- Throws granules of 1 to 6 mm sideways from a crop drone; its axis lies level.
- Datum: the shoulder of the motor shaft; z points along the shaft toward the granule outlet.
- Shaft: 8 mm with a flat 3.2 mm from the axis, ending at z 7.7, with an M4 thread in its end for a 12 mm washer.
- Granules arrive along the axis through a spoked outlet within a 70 mm circle at z 56. Its centre lies 22 mm to one side of the shaft and 4 mm above it.
- Housing: rear wall at z −3; front plate at z 56, with screw heads and a shaft end up to 3.5 mm proud of it; 77 mm clear radius.
- Up to 3,800 rpm and 50 kg/min. The motor gives 0.5 N m, 1 N m at peak.
- Abrasive, corrosive fertiliser; washed with water.
- Needed: 10,000 a year.

The outlet's far edge lies at most 22.4 + 35 = 57 mm from the shaft. Vanes that reach 61 mm therefore extend past the stream's edge, on a disc of 124 mm.

The motor is too weak for full flow at full speed. To bring 50 kg/min, or 0.83 kg/s, up to the speed of the vanes' ends at 3,800 rpm takes 0.83 × 398 × 0.061² = 1.2 N m, and the air's drag comes on top; the motor gives 0.5 N m, 1 N m at peak. Shorter vanes are no cure: for 0.5 N m they would have to end √(0.5 / (0.83 × 398)) = 0.039 m from the axis, well inside the stream's edge at 57 mm, with nothing left for the air. Swept-back vanes would take less torque, but how much less depends on the granules' friction. As the brief fixes both the motor and the flow, the lead engineer must choose between two ways out.

The first is a motor of at least 1.5 N m steady at 3,800 rpm, about 600 W. It draws more than 600 / 48 = 12.5 A, so its 10 A fuse and connector, and the 25 A supply that two such motors share with the feeder, must be made larger too. Without help from the screw's clamping, the shaft's flat, 4.8 mm wide and 7.7 mm long, would press the hub at its edge with 3 × 1,500 / (7.7 × 2.4²) = 101 MPa. That is close to the strength of moist glass-filled nylon, so the hub would need a steel bush moulded in.

The second is to slow the disc at full flow. At 1,300 rpm the granules take 0.83 × 136 × 0.061² = 0.42 N m, and air that takes 0.3 N m at full speed takes 0.3 × (1,300 / 3,800)² = 0.04 N m. The present motor can hold that, but the vanes' ends then run at 8 m/s instead of 24 m/s, and the granules fly much less far. The stronger motor is advised, as only it gives full flow at full speed.

Until that is settled, the disc is drawn for the present motor's shaft. With this motor 20 kg/min at full speed would take the whole 0.5 N m and leave nothing for the air. With 1.5 − 1.2 = 0.3 N m kept for the air, as in the stronger motor, the flow at full speed must stay below 0.2 / (398 × 0.061²) = 0.135 kg/s, or 8 kg/min, until the drag of the empty disc has been measured.

Six straight vanes start at 20 mm radius, leaving the middle open for the washer and screw. They stand 46.7 mm high and end 6 mm short of the front plate, the size of the largest granule. Over the plate's screw heads the gap is only 2.5 mm; tests must show whether large granules catch there. The disc's back stays 3 mm off the rear wall.

Glass-filled nylon does not rust and is stiff enough for the free-standing vanes. At 3,800 rpm each 7 g vane pulls outward with about 45 N. Injection moulding forms disc, hub and vanes in one shot, with the vanes along the pull. They taper from 3.2 mm at the root for release, and 0.7 mm fillets ease the corners.

The 15 mm hub has a flatted 8.15 mm bore. Its face stands at z 8, just past the shaft's end, so the washer clamps the disc rather than the shaft.

The model, in FreeCAD:

```python
"""Spreading disc. The shoulder of the motor shaft, z 0 in the brief, lies at z -124 here."""

import math
import FreeCAD as App
import Part
from FreeCAD import Vector


def tan(degrees):
    return math.tan(math.radians(degrees))


def rect(u0, u1, v0, v1, z):
    return Part.makePolygon([Vector(u0, v0, z), Vector(u1, v0, z), Vector(u1, v1, z), Vector(u0, v1, z), Vector(u0, v0, z)])


DRAFT = 1
CORE_DRAFT = 0.6
TUBE_END_Y = -66
DISC_D = 124
DISC_Y = -124
DISC_VANES = 6
PLATE_T = 2.28
SHROUD_FRONT = TUBE_END_Y - PLATE_T


def prism(u0, u1, v0, v1, start, end, draft):
    """An extrusion that narrows by its draft from start to end."""
    inset = (end - start) * tan(draft)
    return Part.makeLoft([rect(u0, u1, v0, v1, start), rect(u0 + inset, u1 - inset, v0 + inset, v1 - inset, end)], True, True)


def peg(d, start, end, draft):
    """A round boss or hole, d across at start."""
    length = end - start
    return Part.makeCone(d / 2, d / 2 - length * tan(draft), length, Vector(0, 0, start))


def inside_corners(part, level, radius):
    """The sharp inside edges of a part that lie at this level, within this radius."""
    return [e for e in part.Edges if all(abs(v.Z - level) < 0.001 and math.hypot(v.X, v.Y) < radius for v in e.Vertexes)]


def flatted(d, start, end):
    """A shaft with a flat of a tenth of its diameter."""
    shaft = Part.makeCylinder(d / 2, end - start, Vector(0, 0, start))
    return shaft.common(Part.makeBox(1.4 * d, 2 * d, end - start, Vector(-d, -d, start)))


DISC_HUB_END = DISC_Y + 8

disc = peg(DISC_D, DISC_Y, DISC_Y + 3, 3)
hub = peg(15, DISC_Y, DISC_HUB_END, DRAFT)
vane = prism(20, DISC_D / 2 - 1, -1.6, 1.6, DISC_Y + 3, SHROUD_FRONT - 6, CORE_DRAFT)
vanes = [vane.rotated(Vector(0, 0, 0), Vector(0, 0, 1), 360 * k / DISC_VANES) for k in range(DISC_VANES)]
disc = disc.multiFuse([hub] + vanes).removeSplitter()
disc = disc.makeFillet(0.7, inside_corners(disc, DISC_Y + 3, DISC_D / 2 - 0.5))
disc = disc.cut(flatted(8.15, DISC_Y, DISC_HUB_END))

result = disc
Part.show(result)
```
